- Lower front cover of an indoor robot; it hides castors and cameras and leaves a lidar its view.
- Datum: body's middle, x across, y astern, z from the floor.
- It continues the body's outline: 500 wide, front at y -363 bowed to R1200, corners R76. Lower edge z 58; the covers above begin at z 185, the flanks at y -50.
- Lidar: hangs at (0, -325) from z 185 to 137, and should see about 240 degrees.
- Two depth cameras, each behind an 82 x 24 window with round ends, centred at (±66.8, -327.6, 114.4). They look 19 degrees outward and 18 up.
- Inside: castors sweep 62 about (±180, -238) at z 58, less above and up to 68 below; a steel bar reaches x ±219, y -274 to -202, z 108.
- Screws come up from a floor plate at (±105, -339) and (±236.3, -120).
- Knocks from feet and racks. 300 a year, and the budget is tight.

Angled facets, a deep slot and round corners in one skin rule out folded sheet, and 300 a year won't pay for an injection mould of this size. I pressure form it from 6 mm ABS in a hollow tool, which gives crisp outer edges, and then trim it. With the wall that closes the tool at the rear, the skin has about twice the area of the tool's mouth, so the sheet thins to about the 3 mm drawn on average, and to less in the deep corners.

The tool asks for draft, so skirt and slot wall lean 1.5 degrees, and the main inner edges are blended 2 mm outside.

From the skirt the skin slopes in to a flat at z 132, 5 mm below the lidar. The slot's back wall runs from behind the lidar to the flanks. The corner that limits the view, rounded to 60 mm, lies about 31 degrees behind the lidar's side line, which leaves roughly 240 degrees.

Below the slot two facets, turned 19 degrees and leaning 18, face along the cameras' axes, so each window is flat and square to its camera. Both openings are routed after forming. The trimmed edges stop 0.3 mm short of the covers above and behind. Screw blocks are bonded inside, so no screw shows.

The model, in build123d:

```python
"""Nose."""

import math
from functools import cache
from build123d import *

def sin(degrees):
    return math.sin(math.radians(degrees))


def cos(degrees):
    return math.cos(math.radians(degrees))


def tan(degrees):
    return math.tan(math.radians(degrees))


SIDES = RIGHT, LEFT = -1, 1
SEAM = 0.3
HALF_W, FRONT, REAR, CORNER_R, BOW_R = 250, -363, 358, 76, 1200
SKIRT = 58
LEDGE = 84
PLATEAU = 132
ROOF = 185
NOSE_T, NOSE_DRAFT, NOSE_BLEND, SLOPE_RUN, SLOT_Y = 3, 1.5, 2, 43, -50
SLOT_WALL, SLOT_WALL_R = [(HALF_W + 0.5, -68), (135, -245), (35, -275)], 60
FACET_TURN, FACET_LEAN, FACET_X, PROW_Y, CHEEK_TURN, CHEEK_LEAN = 19, 18, 134, FRONT + 2, 31, 35
WINDOW_AT = (74, 32)
WINDOW = (82, 24)


@cache
def plan(inset=0):
    """The body's outline: straight flanks and rear, a bowed front, round corners."""
    with BuildSketch() as outline:
        with Locations((0, FRONT + BOW_R)):
            Circle(BOW_R - inset)
        with Locations((0, REAR - inset)):
            Rectangle(2 * (HALF_W - inset), 1000, align=(Align.CENTER, Align.MAX), mode=Mode.INTERSECT)
        fillet(outline.vertices(), CORNER_R - inset)
    return outline.sketch


def symmetric(half):
    """An outline from its left half, listed counterclockwise."""
    with BuildSketch() as outline:
        Polygon(*half, *[(-x, y) for x, y in half[::-1]], align=None)
    return outline.sketch


def facet(side):
    """The plane of one camera facet: its origin is the foot of the prow."""
    normal = (side * sin(FACET_TURN) * cos(FACET_LEAN), -cos(FACET_TURN) * cos(FACET_LEAN), sin(FACET_LEAN))
    return Plane((0, PROW_Y, LEDGE), (cos(FACET_TURN), side * sin(FACET_TURN), 0), normal)


def window_place(side):
    return facet(side).location * Pos(side * WINDOW_AT[0], WINDOW_AT[1])


@cache
def nose_form(inset, top):
    """The nose as a solid, `inset` inside its skin, run on past all its trimmed edges."""
    lean, below = math.degrees(math.atan2(SLOPE_RUN, PLATEAU - LEDGE)), 10
    low = SKIRT - below
    cheek = Plane((FACET_X, PROW_Y + FACET_X * tan(FACET_TURN), LEDGE),
                  z_dir=(-sin(CHEEK_TURN) * cos(CHEEK_LEAN), -cos(CHEEK_TURN) * cos(CHEEK_LEAN), sin(CHEEK_LEAN)))
    with BuildPart() as scoop:
        with Locations((0, FRONT, LEDGE - inset)):
            Box(HALF_W, 200, 100, align=(Align.MIN, Align.CENTER, Align.MIN))
        split(bisect_by=facet(LEFT).offset(-inset))
        split(bisect_by=cheek.offset(-inset))
        heel = scoop.vertices().sort_by_distance((FACET_X, PROW_Y + FACET_X * tan(FACET_TURN), LEDGE))[0]
        fillet([edge for edge in scoop.edges() if heel in edge.vertices()], NOSE_BLEND + inset)
    with BuildPart() as prow:
        with Locations((0, FRONT, low)):
            Box(FACET_X, 100, PLATEAU - inset - low, align=Align.MIN)
        split(bisect_by=facet(LEFT).offset(-inset), keep=Keep.BOTTOM)
    with BuildPart() as skirt:
        with BuildSketch(Plane.XY.offset(low)):
            add(plan(inset - below * tan(NOSE_DRAFT)))
        extrude(amount=top - low, taper=NOSE_DRAFT)
    with BuildPart() as form:
        with BuildSketch(Plane.XY.offset(low)):
            add(plan(inset / cos(lean) + (LEDGE - SKIRT) * tan(NOSE_DRAFT) - (LEDGE - low) * tan(lean)))
        extrude(amount=PLATEAU - inset - low, taper=lean)
        split(bisect_by=Plane.YZ)
        add(prow.part)
        add(scoop.part, mode=Mode.SUBTRACT)
        mirror(about=Plane.YZ)
        with BuildSketch(Plane.XY.offset(SKIRT)) as wall:  # back wall of the lidar's slot
            add(symmetric([*SLOT_WALL[::-1], (SLOT_WALL[0][0], 60)]))
            fillet(wall.vertices().filter_by_position(Axis.Y, FRONT, 0), SLOT_WALL_R)
            if inset:
                offset(amount=-inset)
        extrude(amount=top - SKIRT, taper=NOSE_DRAFT)
        add(skirt.part, mode=Mode.INTERSECT)
        back = [face for face in form.faces() if face.bounding_box().max.Z > top - 1 and face.center().Y < SLOT_WALL[0][1] and face.normal_at().Y < -0.3]
        fillet([edge for face in back for edge in face.edges() if edge.bounding_box().max.Z < PLATEAU + 1], NOSE_BLEND + inset)
    return form.part


with BuildPart() as nose:
    add(nose_form(0, ROOF + 12))
    add(nose_form(NOSE_T, ROOF + 9), mode=Mode.SUBTRACT)
    with Locations((0, SLOT_Y - SEAM, SKIRT)):
        Box(600, 400, ROOF - SEAM - SKIRT, align=(Align.CENTER, Align.MAX, Align.MIN), mode=Mode.INTERSECT)
    with BuildSketch(*[Plane(window_place(side)) for side in SIDES]):
        SlotOverall(*WINDOW)
    extrude(amount=NOSE_T + 1, both=True, mode=Mode.SUBTRACT)

result = nose.part
```
